6,000 a year are needed of the part that holds a flooded electric motor in the middle of a ducted underwater propeller.

Datum: motor axis, z = 0 at the duct's middle.

- Stator: bore 8.05 mm, from z = −9 to 7, bonded on. Its windings reach z = 9.5, between radii 5.8 and 9.6 mm. Peak torque 0.2 N·m.
- Bearings: two flanged sleeves for a 4 mm shaft, 5.5 mm outside and 6 long, with 9.5 × 0.75 flanges, facing outward at z = −9 and 20.5.
- The turning propeller cup, 31 mm across, ends at z = 9.3. Sand and line must stay out.
- A fixed 31 mm cone closes the other end from z = 21, on two 2.2 mm tapping screws 10 mm either side of the axis.
- Duct: inner radius 31 mm at z = 12, 32.8 at its lip, z = 19. Recesses at 90°, 180° and 270° begin at z = 11 and reach radius 32.35; a 7.2 mm notch lies at 0°. A countersunk 2.2 mm tapping screw enters each of the three recesses from outside at z = 15, its head flush at radius 34.4 mm.
- A 3.6 mm motor lead leaves at 0°.
- Thrust: 22 N either way. Permanent immersion.

Bearing alignment matters most, so hub, struts and bearing tube are one moulding. PBT-GF30 takes up little water, and the bearing seats keep their size. Both are reamed to 5.5 mm in one line after moulding.

The tube is 8 mm outside, and a 10.5 mm shoulder stops the stator at z = 7. The hub starts at z = 10, which leaves a 0.7 mm gap to the turning cup. That alone is too wide: sand and thin line would pass it. So the hub's face has a round lip, from radius 12.8 to 14 mm, that reaches down to z = 8.5 inside the cup's rim. The cup's bore has a radius of 14.3 mm there, and its magnet ring ends at z = 8, so the lip runs clear and narrows the gap to 0.3 mm. Finer sand and line still get in, so that need is met only in part.

Three struts are 2.4 mm thick to disturb the flow little, but 8 mm deep along the thrust. If those three carry all of it, bending is about (22/3) × 16.5/25.6 = 5 MPa. They widen to 4.4 mm feet that take tapping screws through the duct.

The fourth strut is 7 mm wide, with a 4.2 mm channel for the lead. It opens into a well in the hub, where the joints to the stator's wires can be sealed with epoxy. Above the lead, the channel leaves a hole in the hub's wall, 4.2 mm wide and about 4 mm high, that lets in sand and line. Thickened epoxy must close it round the lead and up to z = 21 before the cone goes on. A low spigot centres the cone.

The part in FreeCAD (millimetres):

```python
"""Motor base. Hub, struts and bearing tube in one; the wide strut is a channel for the lead."""

import math
import FreeCAD as App
import Part
from FreeCAD import Vector

PILOT = {2.2: 1.95, 2.9: 2.5}  # holes for thread-forming screws
DRAFT, PIN_DRAFT = 1, 0.7
DUCT_L = 38
DUCT_R = 35
DUCT_LIP = (32.8, 33.8)
POD_R, SPIGOT_R, SPIGOT_H, SCREW_R, SMALL_SCREW = 15.5, 13.6, 1.2, 10, 2.2
BASE_Z, BASE_WEB, BASE_WALL, BASE_BOSS = (10, 21), 2.5, 3, 4.8
LIP_R, LIP_Z = (12.8, 14), 8.5  # inside the turning cup's rim, against sand and line
STRUT_Z, STRUT_T, STRUT_ANGLES = 11, 2.4, (90, 180, 270)
FOOT_W = 4.4
FOOT_R = (22, 26.5, 32.3)
FOOT_SCREW_Z = 15
FOOT_SCREW_R = 34.4
LEAD_STRUT_W = 7
LEAD_SLOT_W = 4.2
LEAD_FLOOR = 13
LEAD_HOLE_X = 8.6
SLEEVE_TUBE, SLEEVE_TUBE_D, STATOR_SEAT = (-9, 20.5), 8, (7, 10.5)
SLEEVE_D = 5.5
SLEEVE_FLANGE = (9.5, 0.75)

ORIGIN, Z_AXIS = Vector(0, 0, 0), Vector(0, 0, 1)


def half_section(points):
    """The section of a round piece, from (radius, z) points."""
    corners = [Vector(r, 0, z) for r, z in points]
    return Part.Face(Part.makePolygon(corners + corners[:1]))


def pins(points, d, z0, z1, draft=PIN_DRAFT):
    """Round bosses or core pins, d across at z0, which widen toward z1 by the draft."""
    height = abs(z1 - z0)
    wide = d / 2 + height * math.tan(math.radians(draft))
    return [Part.makeCone(d / 2, wide, height, Vector(x, y, z0), Vector(0, 0, z1 - z0)) for x, y in points]


def tapered(points, z, height, draft):
    """A prism on counterclockwise (x, y) points, which narrows upward by the draft."""
    inset = height * math.tan(math.radians(draft))
    low = [Vector(x, y, z) for x, y in points]
    high = []
    for i, corner in enumerate(low):
        before = (corner - low[i - 1]).normalize()
        after = (low[(i + 1) % len(low)] - corner).normalize()
        n1, n2 = Vector(-before.y, before.x, 0), Vector(-after.y, after.x, 0)
        high.append(corner + (n1 + n2) * (inset / (1 + n1.dot(n2))) + Vector(0, 0, height))
    return Part.makeLoft([Part.makePolygon(low + low[:1]), Part.makePolygon(high + high[:1])], True, True)


def rectangle(x, length, width):
    """Corners of a rectangle that starts at x and is centred on the x axis."""
    return [(x, -width / 2), (x + length, -width / 2), (x + length, width / 2), (x, width / 2)]


CONE_SCREWS = [(0, SCREW_R), (0, -SCREW_R)]
FOOT_BORE = 7.4

(z0, z1), top, lean = BASE_Z, DUCT_L / 2, math.tan(math.radians(DRAFT))
floor, tube, bore = z0 + BASE_WEB, SLEEVE_TUBE_D / 2, POD_R - BASE_WALL

base = half_section([
    (0, SLEEVE_TUBE[0]), (tube - 0.35, SLEEVE_TUBE[0]), (tube - 0.15, SLEEVE_TUBE[0] + 0.5), (tube, STATOR_SEAT[0]), (STATOR_SEAT[1] / 2, STATOR_SEAT[0]),
    (STATOR_SEAT[1] / 2 + 0.1, z0), (LIP_R[0], z0), (LIP_R[0] + (z0 - LIP_Z) * lean, LIP_Z), (LIP_R[1] - (z0 - LIP_Z) * lean, LIP_Z), (LIP_R[1], z0),
    (POD_R, z0), (POD_R + 0.2, STRUT_Z), (POD_R, z1), (SPIGOT_R, z1), (SPIGOT_R - 0.1, z1 + SPIGOT_H), (bore, z1 + SPIGOT_H),
    (bore - 10 * lean, floor), (SLEEVE_FLANGE[0] / 2 + 8 * lean, floor), (SLEEVE_FLANGE[0] / 2, SLEEVE_TUBE[1]), (0, SLEEVE_TUBE[1])]).revolve(ORIGIN, Z_AXIS, 360)

half = [(POD_R - 1, STRUT_T / 2), (FOOT_R[0], STRUT_T / 2), (FOOT_R[1], FOOT_W / 2), (FOOT_R[2], FOOT_W / 2)]
strut = tapered([(x, -y) for x, y in half] + half[::-1], STRUT_Z, top - STRUT_Z, PIN_DRAFT)
struts = [strut.rotated(ORIGIN, Z_AXIS, angle) for angle in STRUT_ANGLES]
lead_strut = tapered(rectangle(POD_R - 2, DUCT_LIP[1] - POD_R + 2, LEAD_STRUT_W), STRUT_Z, top - STRUT_Z, PIN_DRAFT)
base = base.multiFuse(struts + [lead_strut]).removeSplitter()

base = base.multiFuse(pins(CONE_SCREWS, BASE_BOSS + 1, z1 + SPIGOT_H, floor - 1)).removeSplitter()
for pin in pins(CONE_SCREWS, PILOT[SMALL_SCREW], z1 + SPIGOT_H, floor, -PIN_DRAFT):
    base = base.cut(pin)

base = base.cut(tapered(rectangle(LEAD_HOLE_X, DUCT_R, LEAD_SLOT_W), LEAD_FLOOR, BASE_Z[1], -PIN_DRAFT))
base = base.cut(Part.makeCylinder((LEAD_SLOT_W + 1) / 2, BASE_WEB, Vector(LEAD_HOLE_X, 0, z0)))

base = base.cut(Part.makeCylinder(SLEEVE_D / 2, SLEEVE_TUBE[1] - SLEEVE_TUBE[0], Vector(0, 0, SLEEVE_TUBE[0])))
foot_hole = Part.makeCylinder(PILOT[SMALL_SCREW] / 2, FOOT_BORE, Vector(FOOT_SCREW_R - FOOT_BORE, 0, FOOT_SCREW_Z), Vector(1, 0, 0))
for angle in STRUT_ANGLES:
    base = base.cut(foot_hole.rotated(ORIGIN, Z_AXIS, angle))

result = base.removeSplitter()
Part.show(result)
```
